Pens in our plotter are held by one screw, worked with finger and thumb, many times a week. Please design it; 2,000 a year.

It runs in an M5 thread, 6 mm long, in an aluminium clamp. Measured from the clamp's back, the thread's outer end is at 26 mm. The nearest face of the pen lies at 12 mm for the thinnest pen and at 19 mm for the thickest. The screw must press on both without its head touching the clamp.

The pens are plastic, and the tip turns against them as it tightens. Expect 0.2 N m from the fingers, about 200 N at the tip. The space in front is open, but the screw rides on the moving pen slide, so don't make it heavy. The customer handles it at every change of pen.

Reach comes first. The thinnest pen's face is 14 mm inside the clamp, so a shank of 20 mm leaves 6 mm between head and clamp for fingertips. On the thickest pen the 6 mm thread is still fully engaged.

Brass runs smoothly in an aluminium thread and cuts freely, so the screw is turned, threaded and knurled from bar in one piece, then nickel plated for the hand. The tip is flat, 3.8 mm across, with a chamfer of 0.6. On a round pen it bears along a line up to 3.8 mm long; a point would dig in.

The head is 10 mm across and 6 long: enough for finger and thumb, and small enough that nobody overtightens it easily. Under it the shank is necked to 3.8 over 2 mm, so the thread can be cut to a clean end. The head's inner and outer edges are both chamfered 0.5. The fingers meet the outer one at every change of pen, and on a square edge the knurl would leave it sharp and burred.

The model, in FreeCAD:

```python
"""Thumb screw. M5, the tip at z = 0; the head is knurled."""

import FreeCAD as App
import Part
from FreeCAD import Vector

THUMB_THREAD, THUMB_SHANK, THUMB_D, THUMB_HEAD = 5, 20, 10, 6


def turned(points):
    """A solid of revolution about z through (radius, z) points."""
    corners = [Vector(x, 0, z) for x, z in points]
    profile = Part.Face(Part.makePolygon(corners + corners[:1]))
    return profile.revolve(Vector(0, 0, 0), Vector(0, 0, 1), 360)


r, neck, head, top = THUMB_THREAD / 2, THUMB_THREAD / 2 - 0.6, THUMB_D / 2, THUMB_SHANK + THUMB_HEAD

result = turned([(0, 0), (neck, 0), (r, 0.6), (r, THUMB_SHANK - 2), (neck, THUMB_SHANK - 2), (neck, THUMB_SHANK),
                 (head - 0.5, THUMB_SHANK), (head, THUMB_SHANK + 0.5), (head, top - 0.5), (head - 0.5, top), (0, top)])
Part.show(result)
```
